Long wall of a battery pocket that hangs under a toy car's floor and opens downward. One piece should serve left and right; 4,000 a year.

Datum: y rearward from midway between the axles, depth from the floor's underside, mm.

- Floor, 2 thick: slot 12.25 x 2.25 at y 4.
- Front cross wall, 2 thick, y -30.5 to -28.5: tab 8 high, depth 11.
- Stop bar, 4 thick, y -18.2 to -14.2: tab 4 high, depth 16.5. It takes the 48 g battery in a crash.
- Battery: y -8.2 to 38, depth 2.5 to 20. Fingers must be able to grip it.
- Lid, 2 thick, lies between the walls, top at depth 20.
- A socket, 4.8 along y and up to 7.9 high, goes through the wall at y -23.3, its lower edge at depth 16.5.
- Two 1 mm leads cross over the wall somewhere behind y 21.
- Gear teeth sweep forward to y 31.4, in line with the left wall.

A flat wall with several openings is laser work, in 2 mm plywood to suit the floor's slot. All features go through, so the same piece serves both sides.

It runs from y -30.5 to 30 and stops 1.4 mm short of the gear. It is 22 mm deep, level with the lid's underside. One 12 mm tenon glues into the floor.

The front wall's tab fits a 2 mm deep notch in the end. The stop bar's tab has a closed slot, so a crash load bears on wood and not only on glue. The socket's hole is cut for the largest, 7.9 mm high; a smaller one stands on the same sill.

From y 21 the upper edge is 2.5 mm lower, an open step where the leads slip over. At y 10 a half-round of 8 mm radius in the lower edge lets finger and thumb reach the battery.

The part in build123d (millimetres):

```python
"""Bay side. A long wall of the battery bay; the motor's leads slip into the step at its upper rear corner.

Drawn as (y, height above the ground): the floor's underside is at 31, so a depth d lies at 31 - d.
"""

from build123d import *

PLY = 2
THICK_PLY = 4
PLAY = 0.25  # in every laser-cut slot and glued bore, for the beam's scatter and the sheet's thickness
CORNER = 1  # on the outer corners that a hand meets
TAB_LEAD = 0.4  # chamfer on the corners of every tab
WHEELBASE = 105
AXLE_Y = WHEELBASE / 2
FLOOR_TOP = 33
FLOOR_UNDER = FLOOR_TOP - PLY
CRADLE_LEG = 10
CRADLE_TENON_AT = 9
BATTERY_D = 17.5
BATTERY_CASE = 46.2
BAY_PLAY, LEAD_GAP = 0.5, 2.5  # at the battery's sides and ends; above it, for a foam pad and the motor's leads
BATTERY_Y = AXLE_Y - CRADLE_TENON_AT - CRADLE_LEG / 2 - BAY_PLAY  # its base
BATTERY_Z = FLOOR_UNDER - LEAD_GAP - BATTERY_D / 2
CLIP = (26, 13, 5.5)
CLIP_BACK = BATTERY_Y - BATTERY_CASE - CLIP[2]
BAY_ENDS = (-30.5, 30)
BAY_JOINT = 8
BAY_TENON, BAY_TENON_Y = 12, 4
BAY_FINGER_D, BAY_FINGER_Y, BAY_LEAD_Y = 16, 10, 21  # a scallop to grip the battery by; where the motor's leads leave
LID_TOP = BATTERY_Z - BATTERY_D / 2
LID_UNDER = LID_TOP - PLY
BAY_MIDDLE = (LID_UNDER + FLOOR_UNDER) / 2
STOP_Y = CLIP_BACK - BAY_PLAY - THICK_PLY
STOP_TAB, STOP_TAB_Z = 4, 14.5
PH_PITCH = 2
PH_END = 1.95
PH_HEIGHT = 4.8
WAYS = {"Motor": 2, "Switch": 3, "Lamp": 4}  # no two plugs are alike
SIDE_SOCKET = (-23.3, 14.5)  # y, and the sill that the motor's and the switch's socket stand on


def outline(points):
    """A face through points (x, y), rounded where a point has a radius as its third value."""
    if sum(a[0] * b[1] - a[1] * b[0] for a, b in zip(points, points[1:] + points[:1])) < 0:
        points = points[::-1]  # anticlockwise, so that the face looks up
    with BuildSketch(mode=Mode.PRIVATE) as face:
        with BuildLine():
            Polyline(*[p[:2] for p in points], close=True)
        make_face()
        for x, y, radius in (p for p in points if len(p) == 3):
            fillet(face.vertices().sort_by_distance((x, y, 0))[0], radius)
    return face.sketch


def tab(length):
    """The corners (along, out) of a tab that goes through one sheet."""
    return [(-length / 2, 0), (-length / 2, PLY - TAB_LEAD), (TAB_LEAD - length / 2, PLY), (length / 2 - TAB_LEAD, PLY), (length / 2, PLY - TAB_LEAD), (length / 2, 0)]


def socket_width(name):
    return (WAYS[name] - 1) * PH_PITCH + 2 * PH_END


front, rear = BAY_ENDS
step = FLOOR_UNDER - LEAD_GAP
wall = outline([(front, LID_UNDER, CORNER), (rear, LID_UNDER, 5), (rear, step, CORNER), (BAY_LEAD_Y, step, 0.5), (BAY_LEAD_Y, FLOOR_UNDER), (front, FLOOR_UNDER)])
tenon = outline(tab(BAY_TENON))
with BuildPart() as side:
    with BuildSketch():
        add(wall)
        with Locations((BAY_TENON_Y, FLOOR_UNDER)):
            add(tenon)
        with Locations((front, BAY_MIDDLE)):
            Rectangle(2 * PLY, BAY_JOINT + PLAY, mode=Mode.SUBTRACT)
        with Locations(SIDE_SOCKET):
            Rectangle(PH_HEIGHT + PLAY, socket_width("Switch") + PLAY, align=(Align.CENTER, Align.MIN), mode=Mode.SUBTRACT)
        with Locations((STOP_Y + THICK_PLY / 2, STOP_TAB_Z)):
            Rectangle(THICK_PLY + PLAY, STOP_TAB + PLAY, mode=Mode.SUBTRACT)
        with Locations((BAY_FINGER_Y, LID_UNDER)):
            Circle(BAY_FINGER_D / 2, mode=Mode.SUBTRACT)
    extrude(amount=PLY)

result = side.part
```
